A servo motor reads its shaft angle with a sensor chip under a round circuit board, and this part holds the board centred over the shaft. Heights count from the motor's rear face, which runs at up to 106 °C. A magnet hub of 13 diameter turns in the middle and ends at 9; the board's underside must lie 2 to 3 above it. The face has an 18 mm centre hole, 2.2 deep, true to the shaft, and M3 threads 20.5 to either side. The board is 35 in diameter and has four 2.4 mm holes at a radius of 14.2, on the diagonals, for 2.2 mm self-tapping screws that reach 4.9 below it. A steel cup of 48.8 inside diameter goes over everything. Yearly quantity: 40,000.

The sensor needs a true centre and a steady gap on a hot face. Glass-filled PBT holds its size there, takes self-tapping screws and does not disturb the magnet's field, as steel would.

A short pilot of 17.8 mm enters the 18 mm centre hole and sets the centre, so the M3 screws only clamp. The body is an open cup, 35 mm across and 11.5 mm high, which puts the board 2.5 mm above the magnet. Its floor is 1.5 mm thick, and its wall, with 1° of draft on both faces, thins from 1.65 mm at the floor to 1.3 mm at the rim. The floor's 15 mm hole clears the turning hub by 1 mm all round.

Four posts merge with the wall and have pilot holes 7 mm deep, longer than the screws' reach. Two ears, 2.5 mm thick, carry the M3 screws and end 24 mm from the axis, inside the steel cup. Everything draws along the axis, so a plain two-part mould does.

CAD program (CadQuery, mm):

```python
"""Encoder carrier."""

import math
import cadquery as cq

CLEARANCE = {2: 2.4, 3: 3.4, 4: 4.5, 6: 6.6}
PILOT_HOLE = 1.8
PILOT_DEEP = 7
CENTRE_HOLE = 18
HUB_D = 13
ENCODER_D, CARRIER_HIGH, CARRIER_WALL, EAR_R, EAR_W, EAR_HIGH = 35, 11.5, 1.5, 20.5, 7, 2.5
POST_R = 14.2
POST_D = 4.6
POST_ANGLES = (45, 135, 225, 315)


def polar(radius, degrees):
    return radius * math.cos(math.radians(degrees)), radius * math.sin(math.radians(degrees))


CARRIER_SCREWS = [(EAR_R, 0), (-EAR_R, 0)]


def turned(points):
    """The solid that a closed list of (radius, z) sweeps."""
    return cq.Workplane("XZ").polyline(points).close().revolve(360, (0, 0), (0, 1))


def bored(contour):
    """All that lies inside a contour."""
    return turned([(0, contour[0][1]), *contour, (0, contour[-1][1])])


def pilot_hole():
    """For a thread-forming screw in a moulding; it runs along -z."""
    return bored([(PILOT_HOLE / 2 + 0.05, 0), (PILOT_HOLE / 2 - 0.05, -PILOT_DEEP)])


def level(z):
    return cq.Workplane("XY", origin=(0, 0, z))


r = ENCODER_D / 2
pocket_r = r - CARRIER_WALL
pocket_draft = (CARRIER_HIGH - CARRIER_WALL) * math.tan(math.radians(1))
posts = [polar(POST_R, angle) for angle in POST_ANGLES]

carrier = (
    level(0)
    .circle(r)
    .extrude(CARRIER_HIGH, taper=1)
    .union(level(0).slot2D(2 * EAR_R + EAR_W, EAR_W).extrude(EAR_HIGH, taper=1))
    .cut(bored([(pocket_r, CARRIER_HIGH), (pocket_r - pocket_draft, CARRIER_WALL)]))
    .union(
        level(CARRIER_WALL)
        .pushPoints(posts)
        .circle(POST_D / 2 + 0.2)
        .extrude(CARRIER_HIGH - CARRIER_WALL, taper=1)
    )
    .union(
        bored([(CENTRE_HOLE / 2 - 0.4, -1.5), (CENTRE_HOLE / 2 - 0.1, -1.2), (CENTRE_HOLE / 2 - 0.1, 0)])
    )  # pilot
    .faces("<Z")
    .workplane(origin=(0, 0, 0))
    .hole(HUB_D + 2)
    .pushPoints(CARRIER_SCREWS)
    .hole(CLEARANCE[3])
)
for x, y in posts:
    carrier = carrier.cut(pilot_hole().translate((x, y, CARRIER_HIGH)))

result = carrier
```
